Two uprights carry the beam of a benchtop gantry. Datum: middle of the foot, y backward, z up.

The foot stands on a 10 mm deck, drilled for M6 at y ±16 and ±48 and for 5 mm dowels at y ±32. The beam is a plate 10 thick and 133.6 high, centred at z 371. Its back face sits at y -52. It offers M6 holes 25 and 54 above and below its centre, and a 5 mm dowel hole at the centre.

A sheet cover slides over the upright, 121.6 wide inside, its top's underside at z 437.8. It has M4 screws front and back at z 23 and 285, and on top at y 47. Cables pass from the outer side into the beam near y 25, z 408, and are clipped just below.

The head pushes the pair sideways with 15 N at beam height; keep the sway below 0.02 mm. Make 600 a year.

Sideways stiffness decides the thickness. A 15 mm plate 121 deep has I = 121 x 15³/12 = 34,000 mm⁴. Held at foot and beam, 304 apart, each column gives 12EI/L³, about 1,000 N/mm, so 15 N bends the pair by 0.008 mm. That leaves 0.012 for give in the deck, which is to be tested. The same 15 mm leaves 4.5 of metal on either side of the M6 threads in its edges.

It is milled from 6061-T6. Foot and beam seat are cut in one pass, which makes them square to each other and saves shimming the beam.

The beam plate sits in a step cut into the front edge. The step starts 6 below the plate and has a 5.5 radius in its corner, clear of the plate's edge. Dowel holes are reamed 0.02 under size, so the pins stay in the column.

A 50 x 30 window passes the cables. It lies beside the beam, above the length that bends. Two M3 threads hold cable clips.

The model, in FreeCAD:

```python
"""Column."""

import math

import FreeCAD as App
import Part
from FreeCAD import Vector

RIGHT, LEFT, FRONT, UP, DOWN = Vector(1, 0, 0), Vector(-1, 0, 0), Vector(0, -1, 0), Vector(0, 0, 1), Vector(0, 0, -1)
SIDES = (-1, 1)
PITCH = {3: 0.5, 4: 0.7, 5: 0.8, 6: 1, 10: 1.5}
LEAD_IN = 0.4
PIN_PRESS = 0.02
DOWEL = 5
DOWEL_DEPTH = 9
COVER_T = 1.2
PLATE_T = 10
COVER_PLAY = 0.25  # a side, where a cover slides over another piece: room for its powder coat and the scatter of its bends
DECK_Z = 139
CLIP_SCREW = 11
COLUMN_Y = 378
COLUMN_T = 15
COLUMN_COVER_HALF = 62
COLUMN_HALF = COLUMN_COVER_HALF - COVER_T - COVER_PLAY
BEAM_Z = 510
BEAM_HALF = 68
BEAM_TOP = BEAM_Z + BEAM_HALF
CORE_HALF = BEAM_HALF - COVER_T
COLUMN_H = BEAM_TOP - COVER_T - DECK_Z
COLUMN_FOOT_SCREWS, COLUMN_FOOT_DOWELS, CORE_SCREWS = (-48, -16, 16, 48), (-32, 32), (-54, -25, 25, 54)  # the last four are heights from the beam plate's centre; the inner two clear a pocket in the plate's front face
COLUMN_EDGE_SCREWS, COLUMN_TOP_SCREW = (23, 285), 47
COLUMN_WINDOW_AT = (25, 408)
COLUMN_WINDOW = (50, 30)
X_LEADS_Y = 420.5
CHAIN_Y = 407


def spot(x, y, z, way=UP):
    return Vector(x, y, z), way


def sunk(places, depth):
    return [(point - way * depth, way) for point, way in places]


COLUMN_CLIPS = [spot(-COLUMN_T / 2, CHAIN_Y - COLUMN_Y - CLIP_SCREW, 355, LEFT), spot(-COLUMN_T / 2, X_LEADS_Y - COLUMN_Y + CLIP_SCREW, 340, LEFT)]
COLUMN_DOWEL_SPOTS = [spot(0, y, 0, DOWN) for y in COLUMN_FOOT_DOWELS] + [spot(0, PLATE_T - COLUMN_COVER_HALF, BEAM_Z - DECK_Z, FRONT)]
COLUMN_COVER_SPOTS = [spot(0, s * COLUMN_COVER_HALF, z, Vector(0, s, 0)) for s in SIDES for z in COLUMN_EDGE_SCREWS] + [spot(0, COLUMN_TOP_SCREW, COLUMN_H + COVER_T)]


def drilled(shape, places, d, depth):
    for point, way in places:
        shape = shape.cut(Part.makeCylinder(d / 2, depth, point, -way))
    return shape


def tapped(shape, places, size, depth, blind=False):
    """A thread at its major diameter; a blind one is drilled three pitches deeper."""
    shape = drilled(shape, places, size, depth)
    if blind:
        shape = drilled(shape, places, size - PITCH[size], depth + 3 * PITCH[size])
    return shape


def coned(shape, places, d, mouth):
    for point, way in places:
        shape = shape.cut(Part.makeCone(mouth / 2, d / 2, (mouth - d) / 2, point, -way))
    return shape


def reamed(shape, places, d, depth, blind=False):
    """With a lead-in; a blind one is drilled a little deeper."""
    shape = drilled(shape, places, d, depth)
    shape = coned(shape, places, d, d + 2 * LEAD_IN)
    if blind:
        shape = drilled(shape, places, round(d - 0.2, 1), depth + 0.5)
    return shape


seat, middle = PLATE_T - COLUMN_COVER_HALF, BEAM_Z - DECK_Z
step = middle - CORE_HALF - 6

# the outline, with the inner corner of the step rounded
x, radius = -COLUMN_T / 2, 5.5
sides = Part.makePolygon([
    Vector(x, seat - radius, step),
    Vector(x, -COLUMN_HALF, step),
    Vector(x, -COLUMN_HALF, 0),
    Vector(x, COLUMN_HALF, 0),
    Vector(x, COLUMN_HALF, COLUMN_H),
    Vector(x, seat, COLUMN_H),
    Vector(x, seat, step + radius),
])
bend = radius * (1 - math.sqrt(0.5))
corner = Part.Arc(
    Vector(x, seat, step + radius),
    Vector(x, seat - bend, step + bend),
    Vector(x, seat - radius, step),
).toShape()
column = Part.Face(Part.Wire(sides.Edges + [corner])).extrude(RIGHT * COLUMN_T)

width, height = COLUMN_WINDOW
window = Part.makeBox(COLUMN_T, width, height, Vector(x, COLUMN_WINDOW_AT[0] - width / 2, COLUMN_WINDOW_AT[1] - height / 2))
window = window.makeFillet(8, [e for e in window.Edges if abs(e.Length - COLUMN_T) < 1e-6])
column = column.cut(window)

column = tapped(column, [spot(0, y, 0, DOWN) for y in COLUMN_FOOT_SCREWS], 6, 17, blind=True)
column = tapped(column, [spot(0, seat, middle + v, FRONT) for v in CORE_SCREWS], 6, 15, blind=True)
column = reamed(column, COLUMN_DOWEL_SPOTS, DOWEL - PIN_PRESS, DOWEL_DEPTH, blind=True)
column = tapped(column, sunk(COLUMN_COVER_SPOTS, COVER_T), 4, 8, blind=True)
column = tapped(column, COLUMN_CLIPS, 3, 8, blind=True)

result = column
Part.show(result)
```
